Please draw a small turn button that keeps a battery door shut on a toy's leg. A child or parent turns it with a thumb; no tool.

Datum: the pivot, a 2.5 mm rivet set square in the leg's flat side. The shut door's lower edge is 5.0 mm above the pivot, and its face stands 1.2 mm out from the leg. The door has a 1.9 mm hole, 7.3 mm above the pivot, for a detent. Door and leg are thin sheet and give a little.

Below the pivot, the rounded ear of the shoe comes within 3.4 mm. The button must turn at least 90° either way to free the door, and should find its own way back over the door's edge from either side. It must not work loose while the toy shakes along. We need 100,000 a year, two for each toy.

PA6 slides on painted sheet, flexes a little, and lets pivot, nose and detent be one injection moulding.

The button is 5.5 mm wide and 2.2 mm high, with rounded ends. It reaches 9 mm above the pivot and 2.75 mm below it, which clears the shoe's ear. The foot lies on the leg. From 2.75 mm upward the underside steps up by 1.2 mm, leaving a nose 1.0 mm thick that lies on the door.

A conical pip, 1.8 mm wide and 0.3 mm high, drops into the door's hole. To leave it, the nose must tilt by about 0.3 / 4.5, or 4°, most of which the thin sheet gives.

Both long edges under the nose have a sloping lead-in, 1.05 mm wide and 0.35 high, so the nose rides up the door's edge from either side. The pivot hole is 2.6 mm.

CAD program (CadQuery, mm):

```python
"""Latch."""

import cadquery as cq

HATCH_PROUD = 1.2
LATCH_W = 5.5
LATCH_L = 9
LATCH_H = 2.2
PIP_AT, PIP_D, PIP_H, LATCH_LEAD = 7.3, 1.8, 0.3, 0.35  # a pip under the latch's nose drops into a hole in the hatch
LATCH_RIVET_D = 2.5
RIVET_PLAY = 0.1

latch = (
    cq.Workplane("XY")
    .center(0, (LATCH_L - LATCH_W / 2) / 2)
    .slot2D(LATCH_L + LATCH_W / 2, LATCH_W, 90)
    .extrude(LATCH_H)
    .faces(">Z")
    .edges()
    .fillet(0.4)
)

# the nose passes over the hatch
latch = latch.cut(
    cq.Workplane("XY", origin=(0, LATCH_W / 2, 0))
    .box(2 * LATCH_W, LATCH_L, HATCH_PROUD, centered=(True, False, False))
)

# lead-ins, which ride up the hatch's edge
for x in (LATCH_W / 2, -LATCH_W / 2):
    latch = latch.cut(
        cq.Workplane("XZ", origin=(x, LATCH_W / 2, HATCH_PROUD))
        .polyline([(-3 * LATCH_LEAD, 0), (3 * LATCH_LEAD, 0), (0, LATCH_LEAD)])
        .close()
        .extrude(-LATCH_L)
    )

pip = cq.Solid.makeCone(
    PIP_D / 2 - 2 * PIP_H, PIP_D / 2, PIP_H, pnt=cq.Vector(0, PIP_AT, HATCH_PROUD - PIP_H)
)
latch = latch.union(cq.Workplane(obj=pip))

latch = latch.faces(">Z").workplane(origin=(0, 0, 0)).hole(LATCH_RIVET_D + RIVET_PLAY)

result = latch
```
